- A dock's lid has an outer shell and an inner liner. At one end the shell's wall stops short, and this part closes the gap to the liner that would show.
- Datum: the lid's hinge axis for x (toward the roof) and z (toward the seam); depth counts inward from the shell's inner face.
- Shell's free edge: through (146, 52), (226, 105) and (232, 273).
- Liner: outer face at depth 16. Its edge rises at 47° through (192, 222).
- The liner has 3.4 mm holes at (234, 248), (206, 224), (275, 246) and (208, 140). Screws of 2.9 mm come through them from inside; the first two also hold a rubber bumper, which folding rotor blades push lightly.
- Room: x 159 to 291, z 69 to 273. Here the liner's edges turn out toward the shell and end at depth 3.1.
- Sun and rain; 8,000 a year.

The job is a cover that also gives four screws something to bite. Moulded ASA does both and stands sunlight.

A flat plate, 2.5 mm thick, lies 0.1 mm behind the shell's wall. It spans x 171 to 290 and z 70 to 272, so near the seam it reaches 58 mm behind the shell's edge and no gap shows. One corner is cut off parallel to the liner's sloping edge, 6 mm outside it; the liner's turned-out edge ends 0.5 mm from the plate. The corner at (290, 70), which the shell hides, is cut off too, by 50 mm each way.

Four bosses of 6.4 mm reach from the plate to the liner's back. They set the distance, so tightening a screw doesn't bend the liner. Their 2.3 mm holes let the 2.9 mm screws form their own thread, and they end at the plate, which stays whole outside. The bosses taper by 1° for the mould.

The part in build123d (millimetres):

```python
"""Right cheek, the mirror image of the left one. Here y is the brief's z, and depth runs toward -z: the plate's outer face, at depth 0.1, is z = 0."""

import math
from build123d import *

CUT = Mode.SUBTRACT
PILOT = 0.8  # pilot hole of a thread-forming screw, in screw diameters
HINGE_X = 274
LID_WALL = 3
LID_END = 291.5
LID_SEAM = HINGE_X - 1
LINER_WALL = 2.5
LINER_END = 270
CHEEK_T = 2.5
CHEEK_X = 171
CHEEK_OUTLINE = [(CHEEK_X, 70), (CHEEK_X, 209), (230, LID_SEAM - 1), (290, LID_SEAM - 1), (290, 120), (240, 70)]
CHEEK_DEEP = LID_END - LID_WALL - 0.1 - LINER_END  # from a cheek's outer face to the liner's inner one
BUMPER_HOLES = [(234, 248), (206, 224)]
CHEEK_HOLES = [(275, 246), (208, 140)]


def peg(d, z0, z1, draft=0.0, mode=Mode.ADD):
    """A round boss or hole at the current places: d across at z0, narrowing toward z1 by draft degrees."""
    way = Plane((0, 0, z0), z_dir=(0, 0, math.copysign(1, z1 - z0)))
    tip = d / 2 - abs(z1 - z0) * math.tan(math.radians(draft))
    add(Solid.make_cone(d / 2, tip, abs(z1 - z0), way) if draft else Solid.make_cylinder(d / 2, abs(z1 - z0), way), mode=mode)


def prism(plane, points, start, end, r=0.0, draft=0.0):
    """An outline with corners r, drawn out along the plane's normal from start to end."""
    with BuildPart() as block:
        with BuildSketch(plane.offset(start)) as outline:
            clockwise = sum(a[0] * b[1] - a[1] * b[0] for a, b in zip(points, [*points[1:], points[0]])) < 0
            Polygon(*(points[::-1] if clockwise else points), align=None)
            if r:
                fillet(outline.vertices(), r)
        extrude(amount=end - start, taper=draft)
    return block.part


def make_left_cheek():
    with BuildPart() as cheek:
        add(prism(Plane.XY, CHEEK_OUTLINE, 0, CHEEK_T, 2))
        with Locations(*BUMPER_HOLES, *CHEEK_HOLES):
            peg(6.4, CHEEK_T, CHEEK_DEEP - LINER_WALL, 1)
            peg(PILOT * 2.9, CHEEK_DEEP, CHEEK_T, 0.6, CUT)
    return cheek.part


with BuildPart() as cheek:
    add(make_left_cheek())
    mirror(about=Plane.XY, mode=Mode.REPLACE)

result = cheek.part
```
